A 28 kg float drifts down sewers of up to 2,000 mm bore and must be fended off the wall. This part is one of its two forward bumper rods. It slides through a clamp with a 10.5 mm hole, inside a holder of 20 mm diameter whose axis can stand 290 mm from the float's middle plane. From there the rod trails aft at up to 60° outward and must reach at least 1,000 mm from that plane. Drag must not be able to pull it out aft; a 3 × 16 mm spring pin is available as a stop. Two rods share each touch on the wall, at 0.3 m/s. Two are needed a year, for use in sewage.

The reach sets the length. At 60° the rod needs (1,000 − 290) / sin 60° = 820 mm beyond the holder. I saw it to 920 mm. The pin leaves an 18 mm stub ahead of the holder's axis, so 902 mm remain and the tip reaches 1,071 mm. The surplus leaves room to set it.

Solid 10 mm aluminium rod fits the clamp with its powder coat on. It is also springy enough to soften the touch. Its tip yields at 0.14 N/mm, so half of the float's 1.3 J gives 13 N. The root then sees 13 × 0.902 = 12 N m, or 122 MPa, about half the yield stress.

A 3 mm cross hole, 8 mm from the forward end, takes the spring pin. There it lies in the short stub and away from the bending. Both ends have a 1 mm chamfer, which leads them into the clamp.

The model, in CadQuery:

```python
"""Fore rod."""

import cadquery as cq

ROD_D = 10
FORE_ROD_L = 920
ROD_PIN_D = 3
ROD_PIN_AT = 8


def round_bar(d, length):
    return cq.Workplane("XY").circle(d / 2).extrude(length).edges("%CIRCLE").chamfer(1)


pin_hole = (
    cq.Workplane("XZ", origin=(0, 0, ROD_PIN_AT))
    .circle(ROD_PIN_D / 2)
    .extrude(ROD_D, both=True)
)

result = round_bar(ROD_D, FORE_ROD_L).cut(pin_hole)
```
